The robot's face needs two glowing eyes, closed against fingers and crumbs. They show through the head's front wall, which is 1.8 mm thick and leans back 3° from the vertical. The wall has two oval openings, cut through horizontally, each 6.6 mm wide and 7.4 mm high, with their centres 12.6 mm apart on one level. On that level a 3 mm lamp stands behind each opening, its tip 3.1 mm behind the wall's inner face. The head's side walls are 22.5 mm apart there, with 0.9 mm radii in the corners. Children will poke at the eyes and try to pick them out, so nothing may come out forwards. The front should look like one smooth face. We need 20,000 a year.

Two loose lenses would mean two small parts to place and hold, so both eyes stand on one plate. It is moulded in clear polycarbonate, which passes the lamps' light and takes poking.

The plate is 20.6 x 9.4 mm and lies behind the wall. It is larger than the openings, so the eyes can't be pulled out forwards. Its margin round them, 0.7 mm at the sides and 1 mm above and below, takes the glue together with the 6 mm between the eyes. At 1.2 mm thick it stays 1.9 mm clear of the lamps.

The two ovals are 0.15 mm smaller than their openings all round. They rise 1.8 mm, the wall's thickness, so they end flush with the face. They run horizontally, as the openings do, while the plate and the ovals' ends follow the wall's 3° lean.

CAD program (OpenSCAD, mm):

```openscad
// Eye lens, drawn in its place in the robot: x points forward, y to the robot's left, z up.
//
// The origin lies on the floor under the robot, midway between the eyes, 100.8 below their centres and 14.5 behind the wall's inner face at their level.

$fn = 96;

SHUT_DRAFT = 3;
DECK_Z = 86.5;
HEAD_FRONT = 17;
HEAD_WALL = 1.8;
EYE_Y = 6.3;
EYE_Z = 100.8;
EYE_SIZE = [3.3, 3.7];

eps = 0.01;

function both(half, about = 0) = [about - half, about + half];

// The plane of the face, or one behind it, with its origin between the eyes.
// Drawings lie in the leaning plane, and extrusions run straight forward along x.
module face_plane(depth = 0) {
    multmatrix([
        [0, -sin(SHUT_DRAFT), 1, HEAD_FRONT - (EYE_Z - DECK_Z) * tan(SHUT_DRAFT) - depth],
        [1, 0, 0, 0],
        [0, cos(SHUT_DRAFT), 0, EYE_Z],
        [0, 0, 0, 1]
    ])
        children();
}

module rectangle_rounded(width, height, radius) {
    offset(r = radius)
        square([width - 2 * radius, height - 2 * radius], center = true);
}

module eye_lens() {
    face_plane(HEAD_WALL) {
        translate([0, 0, -1.2])
            linear_extrude(height = 1.2)
                rectangle_rounded(2 * (EYE_Y + EYE_SIZE[0]) + 1.4, 2 * EYE_SIZE[1] + 2, 3);
        for (y = both(EYE_Y))
            translate([y, 0, -eps])
                linear_extrude(height = HEAD_WALL + eps)
                    scale([EYE_SIZE[0] - 0.15, EYE_SIZE[1] - 0.15])
                        circle(r = 1);
    }
}

eye_lens();
```
